Design the board blank for the electronics of a small four-motor robot steered over Bluetooth. Datum: the middle of the four fixings, x forward, y left, in mm.

- Fixings: M3 screws into spacers at x ±39, y ±24.5. The metal chassis lies 5 mm below.
- The chassis is 64 wide (y ±32) near the board and widens to y ±55 ahead of x 55.5 and behind x −26.5.
- Screw heads stand behind x −45.
- Left motors: 37 across, at x −60.5 and 89.5, y 91.
- Four motor cables come from above, each to a six-pole socket of 2 mm pitch with 0.5 mm square pins.
- The battery lead comes from the left to a two-pole socket: 1.6 mm pins 5 apart, and two 0.8 mm anchors 11 apart, 10 nearer its mouth. The mouth is 13 from the pins.
- The antenna wants about 30 mm clear of metal.
- Dew. 10 a year.

The antenna shapes this board. Over the chassis it would sit 5 mm from metal, so a tongue 22 mm wide reaches 40 mm out to the left, midway between the two left motors. Its tip is at y 68, 36 mm beyond the chassis' narrow part, and its flanks stay 30 mm from the wider parts.

The rest is a rectangle of 85 by 56 mm, just enough to surround the fixings, and its rear edge at x −42.5 clears the screw heads. It is 1.6 mm FR4, drilled and routed by a board maker, then varnished against dew.

The motor sockets stand in two pairs near the front, at x 21 and 30, y ±9, where plugs go in from above. Their holes are 0.75 mm, because a 0.5 mm square pin measures 0.71 across its corners. The battery socket's pins are at y 16, so its mouth reaches 1 mm past the left edge and the plug slides in from the side. Two 1 mm anchor holes let solder take the plug's pull.

CAD program (CadQuery, mm):

```python
"""Control board."""

import cadquery as cq

PCB_T = 1.6
LEAD_PITCH = 5
BOARD_L, BOARD_W, BOARD_CORNER, BOARD_X = 85, 56, 3, -14.5
BOARD_HOLES, BOARD_HOLE_D = (78, 49), 3.2
ANTENNA_W, ANTENNA_REACH = 22, 40  # a tongue holds the Bluetooth antenna 31 mm clear of chassis, battery and leads
PH_POLES, PH_PITCH, PH_HOLE_D = 6, 2, 0.75  # JST PH
SOCKETS = {"front left": (30, 9), "front right": (30, -9), "rear right": (21, -9), "rear left": (21, 9)}  # on the board
XT_AT = (-25, 16)
XT_HOLE_D = 1.9
XT_ANCHORS = ((-5.5, 10), (5.5, 10))
XT_ANCHOR_D = 1
BOARD_FIXINGS = [(i * BOARD_HOLES[0] / 2, j * BOARD_HOLES[1] / 2) for i in (-1, 1) for j in (-1, 1)]
PH_PINS = [(k - (PH_POLES - 1) / 2) * PH_PITCH for k in range(PH_POLES)]


def board_outline():
    """The antenna's tongue lies midway between the two left motors."""
    return (
        cq.Sketch()
        .rect(BOARD_L, BOARD_W)
        .push([(-BOARD_X, (BOARD_W + ANTENNA_REACH) / 2)])
        .rect(ANTENNA_W, ANTENNA_REACH)
        .clean()
        .reset()
        .vertices()
        .fillet(BOARD_CORNER)
        .reset()
    )


outline = board_outline()
board = (
    cq.Workplane("XY")
    .placeSketch(outline)
    .extrude(PCB_T)
    .faces(">Z")
    .workplane(origin=(0, 0, 0))
    .pushPoints(BOARD_FIXINGS)
    .hole(BOARD_HOLE_D)
    .pushPoints([(x, y + pin) for x, y in SOCKETS.values() for pin in PH_PINS])
    .hole(PH_HOLE_D)
    .pushPoints([(XT_AT[0] + i * LEAD_PITCH / 2, XT_AT[1]) for i in (-1, 1)])
    .hole(XT_HOLE_D)
    .pushPoints([(XT_AT[0] + x, XT_AT[1] + y) for x, y in XT_ANCHORS])
    .hole(XT_ANCHOR_D)
)

result = board
```
